Background: the boom of a drilling rig slews on an upright 120 mm pin between two fixed lugs. The part wanted is the barrel of the slewing post that houses the pin's bushes. Heights are measured from the lower lug's upper face.

Requirements:
- The upper lug's lower face is at 365 mm. Leave 0.5 mm of play at each end.
- Two pressed-in bronze bushes, 140 mm outside and 90 long, each with a flange 165 across and 5 thick that runs against a lug.
- Two 30 mm steel webs are welded round the barrel, at 125 to 155 and 315 to 345 mm. They are cut to suit it.
- Tilting moment up to 130 kNm, slewing 20 degrees each way at 3 degrees a second.
- Both bushes are greased from one M6 nipple, reached between the webs.
- Mud and rain. 25 needed a year.

The gap of 365 mm, less two flanges and two plays, leaves a barrel 354 mm long. Using all of it sets the bushes' centres 264 mm apart, so 130 kNm becomes 492 kN on each, or 46 MPa on 120 x 90 mm of bronze.

The lower bush hangs below its web. Its centre is 74.5 mm from the web's face, which bends the barrel with 36.7 kNm. With 180 mm outside and a 124 mm middle bore, that is 83 MPa, comfortable for S355, which also welds well to the webs. The 180 mm face also backs the whole 165 mm flange.

It is a turned part: a 140 mm seat 91 mm deep in each end, with the narrower bore between them. That bore clears the pin by 2 mm all round and forms the grease room. The nipple's hole enters it at mid-length, between the webs, and feeds both bushes.

The upper web is welded round the upper bush's seat, where the wall is only 20 mm, and the heat pulls the seat out of true. So both seats are first turned to 137 mm, and bored to 140 mm in one setting once the webs are welded on. The program shows them finished.

The part in build123d (millimetres):

```python
"""King boss. z = 0 is its mid-length, 182.5 mm above the lower lug's upper face."""

from collections import namedtuple
from build123d import *

def along(spot, way, x=None):
    """A place whose z looks toward way."""
    way = Vector(way)
    return Plane(spot, x_dir=x or (AFT if abs(way.X) > 0.9 else RIGHT - way * way.X), z_dir=way).location


RIGHT = Vector(1, 0, 0)
AFT = Vector(0, 1, 0)
END_PLAY = 0.5
Bush = namedtuple("Bush", "bore outside length flange thick")
BUSH_120 = Bush(120, 140, 90, 165, 5)
GREASE_NIPPLE_D = 6  # thread, major diameter
KING_LUG_ZS = (440, 855)
KING_LUG_T = 50
KING_GRIP = KING_LUG_ZS[1] + KING_LUG_T - KING_LUG_ZS[0]
KING_BOSS_D, KING_BOSS = 180, KING_GRIP - 2 * (KING_LUG_T + BUSH_120.thick + END_PLAY)


def turned(profile):
    """The half section, in XZ, through (diameter, z) or (diameter, z, chamfer)."""
    spots, corners = [Vector(p[0] / 2, 0, p[1]) for p in profile], []
    for k, point in enumerate(profile):
        beside = (spots[k - 1], spots[(k + 1) % len(spots)])
        corners += [spots[k] + (b - spots[k]).normalized() * point[2] for b in beside] if len(point) > 2 else [spots[k]]
    return Face(Wire.make_polygon(corners))


def sink(d, depth, way, *spots):
    """Holes from a face that looks toward way."""
    with Locations(*[along(spot, way) for spot in spots]):
        Cylinder(d / 2, depth, align=(Align.CENTER, Align.CENTER, Align.MAX), mode=Mode.SUBTRACT)


d = KING_BOSS_D
length = KING_BOSS
bush = BUSH_120

end, deep, free = length / 2, length / 2 - bush.length - 1, bush.bore + 4
with BuildPart() as boss:
    revolve(turned([(bush.outside, -end, 1), (d, -end, 1), (d, end, 1), (bush.outside, end, 1), (bush.outside, deep), (free, deep), (free, -deep), (bush.outside, -deep)]), Axis.Z)
    sink(GREASE_NIPPLE_D, d / 2, RIGHT, (d / 2, 0, 0))

result = boss.part
```
